A floor robot's dust bin lifts out upward; this lid covers it. Datum: middle of the hinge axis, y forward, z up.

- Deck: top at z 4.9, underside at 2.9. Slots 10.8 mm wide at x ±50 run from the axis to y −24.5; round the axis, from y −5 to 5, they are 13.5 mm wide.
- Hinge: 4 mm pins at x ±50. Rubber rings flank each 10 mm wide arm; total friction 0.15 N m.
- Opening: 100 degrees, with a stop; it should stay up by itself.
- Panel ahead, on the deck, top at z 7.7: rear edge at y −14, notched 1.5 mm deep at the arms, with a round dial of 42 mm radius centred on that edge.
- Room: radius 146 about y −94, up to z 10.
- Bin, flush with the deck: x ±91, y −206 to −72, then narrowing from x ±65 to ±56 at y −61. Its cover's catch stands 0.55 mm proud, within x ±8.5 and y −136 to −128.
- Catches: deck pockets 15.6 x 10.6 x 0.8 mm at x ±33.3, y −219, magnets beneath. The lid carries matching 12 x 7 x 2 magnets.
- 60,000 a year.

An arm that pivots below the deck has to get round the edge of the panel, which overhangs the slot, as the lid swings through 100 degrees. So each arm is a gooseneck, curved round the hinge between radii of about 16 and 24 mm, with a stop that meets the deck's underside.

Lid and arms are one ABS moulding. The plate is 3 mm thick and 142 mm in radius, cut away round the dial with 0.7 mm of clearance. It weighs about 160 g with its centre some 119 mm from the hinge, so it needs 0.19 N m when flat. The 0.15 N m of friction should hold it from about 40 degrees upward.

Solid 10 mm arms would sink and cool slowly. Slides core them from outboard between zigzag ribs, leaving a web inboard that thins with the draft from 1.8 mm at the lid to 1.5 mm at the bottom.

Two 1.5 mm bosses hold the magnets and drop into the deck's pockets. A 0.6 mm bead follows the bin's edge.

The plate lies 0.7 mm over the deck, so only 0.15 mm over the catch of the bin's cover. It can warp by more than that and rest on the catch. Its underside still needs a hollow there, 20 x 11 mm and 0.5 mm deep.

The model, in CadQuery:

```python
"""Lid. Built shut, about its hinge."""

import math
import cadquery as cq

WALL, THIN = 2, 1.8
LEAST_DRAFT = 0.6
PLAY = 0.2
SIDES = (1, -1)  # right, left
DECK_Z = 76.5
SEAT = (15.6, 10.6)
SEAT_DEPTH = 0.8
MAGNET, MAGNET_AT = (12, 7, 2), (33.3, -125)
PANEL_Y = 80
DIAL_R = 42
LID_R = 142
LID_Y = 79
LID_Z = 77.2
LID_T = 3
LID_RANGE = 100
HINGE_Y, HINGE_Z, HINGE_PIN = 94, 71.6, (4, 20)
HINGE_HUB_R, SPOKE_LOW = 4.3, -2.6
NECK_X, NECK_W, NECK_R = 50, 10, (15.9, 24.3)
NECK_ROOT_Y = LID_Y - HINGE_Y - 0.5  # a gooseneck meets the lid over its whole depth, up to the lid's edge
BIN = [(91, -112, 29), (91, 22, 5), (65, 22, 4), (56, 33, 5)]


def polar(r, angle, centre=(0, 0)):
    return centre[0] + r * math.cos(math.radians(angle)), centre[1] + r * math.sin(math.radians(angle))


def both(points):
    """Places on the right, and their twins on the left."""
    return [(side * x, y) for side in SIDES for x, y in points]


def outline(corners):
    """A wire through corners (x, y) or (x, y, radius)."""
    points = [cq.Vector(c[0], c[1], 0) for c in corners]
    face = cq.Face.makeFromWires(cq.Wire.makePolygon(points, close=True))
    for radius in sorted({c[2] for c in corners if c[2:] and c[2]}):
        spots = [cq.Vector(c[0], c[1], 0) for c in corners if c[2:] and c[2] == radius]
        face = face.fillet2D(
            radius, [v for v in face.Vertices() if any((v.Center() - s).Length < 1e-4 for s in spots)]
        )
    return face.outerWire()


def symmetric(half):
    return [*half, *((-x, *rest) for x, *rest in reversed(half))]


def rect(x0, x1, y0, y1, radius=0):
    return outline([(x0, y0, radius), (x1, y0, radius), (x1, y1, radius), (x0, y1, radius)])


def plate(size, at=(0, 0), radius=0, grow=0):
    """A rectangle by its size and middle."""
    x, y = size[0] / 2 + grow, size[1] / 2 + grow
    return rect(at[0] - x, at[0] + x, at[1] - y, at[1] + y, radius)


def grown(wire, by):
    return wire.offset2D(by, "intersection")[0]


def slab(wire, z0, z1, lean):
    """The outline extruded from z0 to z1; its sides draw in by lean degrees on the way, or out if lean is negative."""
    if lean < 0:
        return slab(grown(wire, abs(z1 - z0) * math.tan(math.radians(-lean))), z1, z0, -lean)
    return (
        cq.Workplane("XY")
        .add(wire.moved(cq.Location(cq.Vector(0, 0, z0))))
        .toPending()
        .extrude(z1 - z0, taper=lean)
    )


def along_x(body):
    """A feature drawn as (y, z) and extruded along x."""
    return cq.Workplane(obj=body.val().moved(cq.Location(cq.Plane.named("YZ"))))


def on_spoke(wire):
    """An outline drawn along the spoke, turned to where the spoke is with the lid shut."""
    return wire.moved(cq.Location(cq.Vector(0, 0, 0), cq.Vector(0, 0, 1), LID_RANGE))


def neck_body():
    """A gooseneck of the shut lid, about the hinge."""
    inner, outer = NECK_R
    x0, x1 = NECK_X - NECK_W / 2, NECK_X + NECK_W / 2
    band = outline([(0, 0), (NECK_ROOT_Y, 0), (NECK_ROOT_Y, LID_Z - HINGE_Z + 0.5), polar(outer, 165),
                    *((*polar(outer + 0.5, angle), 16) for angle in (212, 236, 260)), polar(outer, 282)])
    # spoke and stop
    spoke = rect(-outer - 2.4, 0, SPOKE_LOW, DECK_Z - WALL - HINGE_Z)
    # The hollow of the neck, with a 1 mm fillet between the spoke and the bend
    side = HINGE_HUB_R - 0.1
    x = -math.sqrt((inner - 1) ** 2 - (side + 1) ** 2)
    k = inner / (inner - 1)
    hollow = (
        cq.Workplane("XY")
        .moveTo(inner * math.sqrt(2) - side, side)
        .lineTo(*polar(inner, 45))
        .tangentArcPoint((k * x, k * (side + 1)), relative=False)
        .tangentArcPoint((x, side), relative=False)
        .close()
        .val()
    )
    hub = cq.Solid.makeCone(
        HINGE_HUB_R, HINGE_HUB_R - NECK_W * math.tan(math.radians(LEAST_DRAFT)), NECK_W, cq.Vector(0, 0, x0)
    )
    return (
        slab(band, x0, x1, LEAST_DRAFT)
        .union(slab(on_spoke(spoke), x0, x1, LEAST_DRAFT))
        .cut(slab(on_spoke(hollow), x0, x1, -LEAST_DRAFT))
        .union(cq.Workplane(obj=hub))
    )


def neck_flank():
    """What lies inboard of the right gooseneck's drafted flank."""
    x, top = NECK_X - NECK_W / 2, LID_Z - HINGE_Z + 0.5
    low_x = x + (top + 50) * math.tan(math.radians(LEAST_DRAFT))
    return cq.Workplane("XZ").polyline([(0, top), (0, -50), (low_x, -50), (x, top)]).close().extrude(50, both=True)


under, inner, outer = LID_Z - HINGE_Z, NECK_R[0] + 1.2, NECK_R[1] - 3.2
magnets = both([MAGNET_AT])

edge_x = math.sqrt(LID_R**2 - LID_Y**2)
dial_x = math.sqrt((DIAL_R + 0.7) ** 2 - (PANEL_Y - LID_Y) ** 2)
lid = (
    cq.Workplane("XY")
    .moveTo(dial_x, LID_Y)
    .lineTo(edge_x, LID_Y)
    .threePointArc((0, -LID_R), (-edge_x, LID_Y))
    .lineTo(-dial_x, LID_Y)
    .threePointArc((0, PANEL_Y - DIAL_R - 0.7), (dial_x, LID_Y))
    .close()
    .extrude(LID_T)
    .faces(">Z")
    .edges()
    .fillet(1)
)

# bead with sloping sides over the bin's edge
bin_outline = outline(symmetric(BIN))
lid = lid.union(slab(grown(bin_outline, 1.8), 0, -0.6, 64).cut(slab(grown(bin_outline, -1.8), 0, -0.6, -64)))

seat_z = DECK_Z - SEAT_DEPTH - LID_Z
for at in magnets:
    lid = lid.union(slab(plate(SEAT, at, 1, -0.4), 0, seat_z, 10))
    lid = lid.cut(slab(plate(MAGNET[:2], at, 0, 0.1), seat_z + MAGNET[2], -2, 0))
lid = lid.translate((0, -HINGE_Y, under))

# Goosenecks, cored from outboard between zigzag ribs, down to a web on the inboard flank
cells = [outline([polar(inner, a - 8), polar(outer, a), polar(inner, a + 8)]) for a in range(178, 270, 22)]
cells += [outline([polar(outer + 0.3, a + 7), polar(inner + 0.4, a), polar(outer + 0.3, a - 7)]) for a in range(189, 260, 22)]
cells += [outline([(-outer - 0.8, under - 0.3), polar(outer + 0.3, 174), (-inner, under - 0.3)])]
cells += [on_spoke(plate((4, 2.6), (x, 0.8), 0.6)) for x in (-7.5, -13, -21)]
neck = neck_body()
for cell in cells:
    neck = neck.cut(slab(cell, NECK_X - NECK_W / 2 + THIN, NECK_X + NECK_W, -LEAST_DRAFT))
pin = cq.Workplane("YZ").circle((HINGE_PIN[0] + PLAY) / 2).extrude(NECK_X + NECK_W)
neck = along_x(neck).cut(neck_flank()).cut(pin)

result = lid.union(neck).union(neck.mirror("YZ"))
```
